A robot vacuum's suction blower hums at 46,000 rpm, and the chassis would pass that on to the whole room. Three of these pieces carry the blower, and must keep it from touching anything hard.

Heights count from the chassis floor.
- On the floor stands a peg, 6 mm high, 3.2 mm thick at its foot and 3.0 at its tip.
- The blower's foot is a round post of 8 mm. Its lower face hangs 2.5 mm above the floor, and has a hole of 5.6 mm, 11.5 mm deep, in line with the peg and chamfered by 0.3 mm at its mouth.

The blower weighs 78 g, and its shaft stands upright. A foam gasket presses on it from above, so each foot carries about 1.3 N. Nothing else holds it sideways. The line fits it by hand, straight down. The air around is warm and dry. We need 150,000 a year.

Peg and hole leave a ring-shaped gap, so the seat is a stepped bush: a cushion under the foot and a sleeve between hole and peg. It is pressed in EPDM, which stays elastic in warm air.

The cushion is 8 mm across, like the foot, and 2.5 mm thick. The foot's hole is 6.2 mm wide at its mouth, so only a ring of 20 mm² bears on it. With a modulus of about 2.5 MPa, that gives 20 N/mm. The sleeve, gripped over 3 mm of its length and 1.3 mm thick, adds some 26 N/mm in shear. Three seats give 138 N/mm, so the 78 g blower swings up and down at some 210 Hz.

But the shaft is upright, so its imbalance pushes sideways, against the sleeves. Each has 13 mm² of rubber on either side of the peg, and shut in like this it acts about twice as stiff, at 5 MPa: 2 x 5 x 13/1.3 = 100 N/mm. On three of them the blower swings sideways at some 310 Hz. The hum is at 46,000/60 = 767 Hz, above both, and about a fifth of its push should pass. This is an estimate until it is measured.

The sleeve measures 5.8 mm in the 5.6 mm hole, and its bore 3.0 mm on the 3.2 mm peg. Both are gripped, so no screw is needed. It ends at 6.5 mm, above the peg's tip, so peg and blower can't meet. A taper at the top and a chamfer in the bore help it to go in by hand.

The model, in FreeCAD:

```python
"""Fan seat. One of three bushes: the blower stands on these and under its foam gasket, and touches nothing hard."""

import FreeCAD as App
import Part
from FreeCAD import Vector

FAN_FOOT = 8
FAN_SOCKET = 5.6
FAN_PEG = 3.2
FAN_CUSHION = 2.5


def lead_in(r, mouth, depth):
    """The chamfer at the mouth of holes; depth is signed the way that they go."""
    return Part.makeCone(r + abs(depth), r, abs(depth), Vector(0, 0, mouth), Vector(0, 0, depth))


def turned(points):
    """A profile of (radius, z) revolved about z."""
    outline = Part.makePolygon([Vector(r, 0, z) for r, z in [*points, points[0]]])
    return Part.Face(outline).revolve(Vector(0, 0, 0), Vector(0, 0, 1), 360)


inner, outer, top = FAN_PEG / 2 - 0.1, FAN_SOCKET / 2 + 0.1, FAN_CUSHION + 4
seat = turned([(inner, 0), (FAN_FOOT / 2, 0), (FAN_FOOT / 2, FAN_CUSHION), (outer, FAN_CUSHION), (outer, top - 0.8), (outer - 0.5, top), (inner, top)])
seat = seat.cut(lead_in(inner, 0, 0.4))

result = seat
Part.show(result)
```
